A robot hand locks into its arm with balls in a ring-shaped cage. Lifting the cage lets the hand go. This part lies on the cage, takes the return spring, and gives a person something to push. Heights are from the hand's end face.

- Cage: 36.8 mm outside, top face at 7.7. It lifts by 1.75 to release. Its 20 pockets for 3 mm balls are open at the top, and this part closes them.
- It slides along a barrel of 32 mm, with a bore of 32.1 and a height of 5.9.
- Above it, a wave spring 36.6 x 32.6, of 0.3 mm strip, pushes down with about 6 N against a flange at 11.3.
- The arm's socket has two slots on the palm side, 45 degrees to each side of the palm's middle direction. Fingers push there at a radius of up to 22 mm, with about 20 N each.
- 200 a year, indoors, handled with bare hands.

The height budget comes first. Between cage and flange lie 3.6 mm; the lift takes 1.75 and the flattened spring 0.3, so 1.55 remain. The ring is 1.45 mm thick at most. The 0.1 left covers the glue, pressed down to 0.05 or less while it sets, and the anodising, which adds about 0.01. Any 1.5 mm sheet would not do: it leaves 0.05, which doesn't cover the glue, the anodising and a sheet that is up to 0.1 too thick, so the lift could fall about 0.1 short. The ring is therefore cut from a 1.5 mm sheet that measures 1.4 to 1.45. Half a square metre makes a year's rings, so one sheet is picked with a micrometer; if none measures so little, the cut rings are belt sanded to 1.45.

A flat part of that thickness is laser cut from 5052 sheet, tumbled and anodised. Its outside equals the cage's 36.8 mm, and its 32.4 mm hole clears the barrel by 0.2 all round, so the spring has a full seat. It is bonded on the cage, and so lifts it.

Two tabs, 6 mm wide, reach out to a radius of 22 mm, one on each side of the hand. A push of 20 N acts 3.6 mm from the ring's edge and bends the tab, at 1.45 thick, with 34 MPa, which 5052 takes easily. The tabs' roots are rounded by 1.6 mm, and their corners by 1.5 for the fingers.

The tabs stand opposite each other, 90 degrees from the palm's middle direction (0 and 180 in the program). Two fingers then push evenly about the axis and bring both sides of the cage to the stop, so all the balls lift by the full 1.75. With both tabs on the palm side, at the slots listed above, the push would act 22 x cos 45 = 15.6 mm off the axis and tilt the cage by its play, 0.1 over 5.9 mm. Across the 35 mm circle of balls that makes 0.6 mm: with the palm side at its stop, the far balls would lift by only about 1.2 of the 1.75, and might still hold.

The arm's slots must move with the tabs. The arm's designer is asked to turn each slot by 45 degrees about the axis, to the hand's two sides, and to leave its width and height as they are. Until that is done, this ring doesn't fit the arm.

The part in CadQuery (millimetres):

```python
"""Thrust ring. Bonded on the cage. Its two tabs stand out through slots of the arm's socket: pushed toward the hand, they lift the cage and let the hand go."""

import math
import cadquery as cq

PLUG_D = 32
CAGE_D, CAGE_Z, THRUST_RING_T = 36.8, (1.8, 7.7), 1.45  # the last is the most that the sheet may measure
RELEASE_TABS, RELEASE_W, RELEASE_R = (0, 180), 6, 22  # on the hand's two sides, so that the push doesn't tilt the cage

inner, outer = PLUG_D / 2 + 0.2, CAGE_D / 2

ring = cq.Workplane("XY", origin=(0, 0, CAGE_Z[1])).circle(outer).extrude(THRUST_RING_T)
tab = (
    cq.Workplane("XY", origin=(inner, 0, CAGE_Z[1]))
    .box(RELEASE_R - inner, RELEASE_W, THRUST_RING_T, centered=(False, True, False))
    .edges("|Z and >X")
    .fillet(1.5)
)
for angle in RELEASE_TABS:
    ring = ring.union(tab.rotate((0, 0, 0), (0, 0, 1), angle))

result = (
    ring.edges("|Z")
    .filter(lambda e: abs(math.hypot(e.Center().x, e.Center().y) - outer) < 0.01 and abs(e.Center().y) > 1)
    .fillet(1.6)
    .faces(">Z")
    .workplane(origin=(0, 0, 0))
    .hole(2 * inner)
)
```
